A flat joint at the rear of a servo motor has to keep out dust and splashes (IP54). The gasket lies between the rear plate and the cover.
- Cover's opening: a cross centred on the motor's axis, 82.6 mm long both ways with arms 50 mm wide. The arms' outer corners have a 1.5 mm radius, the four inner corners 6 mm.
- Plate: a flat track that follows the opening, from 0.1 mm inside its edge to 3.5 mm outside. At the four arms' ends the plate's own edge cuts it off 3.2 mm outside.
- Gap: the cover stops on metal with its face 1.15 mm above the track, give or take 0.03 mm.
- Sheet bought for it may vary by 0.2 mm in thickness.
- The cover is opened now and then for service.
- 4,000 a year.

Because the cover stops on metal, the sheet's thickness decides the squeeze, and not the screws' torque. Sheet of 1.5 mm is pressed by 0.35 mm. If it comes at 1.3 mm there is still about 0.12 mm of squeeze, and at 1.7 mm about 0.58 mm. A 1.2 mm sheet at its lower limit would not touch at all.

Nitrile rubber suits a joint that is opened and closed again. It is cut from flat sheet on a steel-rule die, which costs little to make and copes easily with 4,000 a year. A moulded seal would need a tool of its own for no gain at this sealing class.

The inside edge follows the cover's opening exactly. The strip is 3 mm wide all round, which leaves 0.1 mm to the track's inner edge, enough to lay it in without stretching. Outside it leaves 0.5 mm for the rubber to spread when pressed, but at the arms' ends only 0.2 mm to the plate's edge. Sheet of 1.5 mm widens by up to 0.45 mm a side, so there it may stand out of the joint by about 0.25 mm, and sheet of 1.7 mm by up to about 0.6 mm, which shows but does not weaken the seal.

The model, in CadQuery:

```python
"""Cover gasket."""

import cadquery as cq

CROSS_L = 87.6
CROSS_W = 55
COVER_R = 3.5
COVER_WALL, COVER_INNER_R = 2.5, 1.5
OPENING = (CROSS_L - 2 * COVER_WALL, CROSS_W - 2 * COVER_WALL)
COVER_GASKET_T = 1.5
COVER_GASKET_W = 3


def cross_points(length, width):
    a, b = length / 2, width / 2
    return [(a, b), (b, b), (b, a), (-b, a), (-b, b), (-a, b), (-a, -b), (-b, -b), (-b, -a), (b, -a), (b, -b), (a, -b)]


def is_inner_corner(edge):
    center = edge.Center()
    return abs(abs(center.x) - abs(center.y)) < 0.01


def opening(grow=0.0):
    """The cover's opening, grown all round, as thick as the gasket."""
    return (
        cq.Workplane("XY")
        .polyline(cross_points(*[size + 2 * grow for size in OPENING]))
        .close()
        .extrude(COVER_GASKET_T)
        .edges("|Z")
        .filter(lambda e: not is_inner_corner(e))
        .fillet(COVER_INNER_R + grow)
        .edges("|Z")
        .filter(is_inner_corner)
        .fillet(COVER_R + COVER_WALL - grow)
    )


result = opening(COVER_GASKET_W).cut(opening())
```
